A robot's column may swing almost half a turn (178°) each way from its middle position, so its end stop has to give way on the first side and hold on the second. The moving part sits in a slot in the base, 38 mm wide and 89 mm long, on a 12 mm cross axle 45 mm below the slot's mouth, and tips 28° either way along the slot. A 28 mm wide rib under the turning column comes round at 260 mm radius, with its lower edge 64 mm above the axle; the space above ends at about 150 mm. The drive can press with 7,840 N m, which is 30 kN at that radius. One per robot, 400 a year, in a dusty place with no upkeep.

The rib must first knock the piece over and then be stopped by it, from either side. A plain round pin does both, so I turn it from C45 bar, drill it across in a jig and blacken it.

At 36 mm it has 1 mm of room on each side in the slot. It is 118 mm long, with the axle's hole 18 mm from its foot, so it stands 100 mm above the axle and overlaps the rib by 36 mm when upright.

Tipped by 28°, the pin leans on the slot's far edge while the rib's lower edge presses on its near side. The two contacts are only about 2 mm apart along the pin. The 30 kN therefore squeezes the pin and hardly bends it, and the axle is spared. The hole is 12.2 mm, so the pin falls over freely. A hit at full speed is still to be tested.

The model, in OpenSCAD:

```openscad
// Stop pin.

$fn = 96;

TILT_PIN_D = 36;
STOP_PIN_LENGTH = 118;
STOP_PIN_EDGE = 2;
STOP_PIN_EYE_D = 12.2;
eps = 0.1;

module chamfered_pin(d, length, edge) {
    r = d / 2;
    rotate_extrude()
        polygon([
            [0, 0], [r - edge, 0], [r, edge],
            [r, length - edge], [r - edge, length], [0, length]
        ]);
}

difference() {
    translate([0, 0, -TILT_PIN_D / 2])
        chamfered_pin(TILT_PIN_D, STOP_PIN_LENGTH, STOP_PIN_EDGE);

    rotate([0, 90, 0])
        cylinder(d = STOP_PIN_EYE_D, h = TILT_PIN_D + 2 * eps, center = true);
}
```
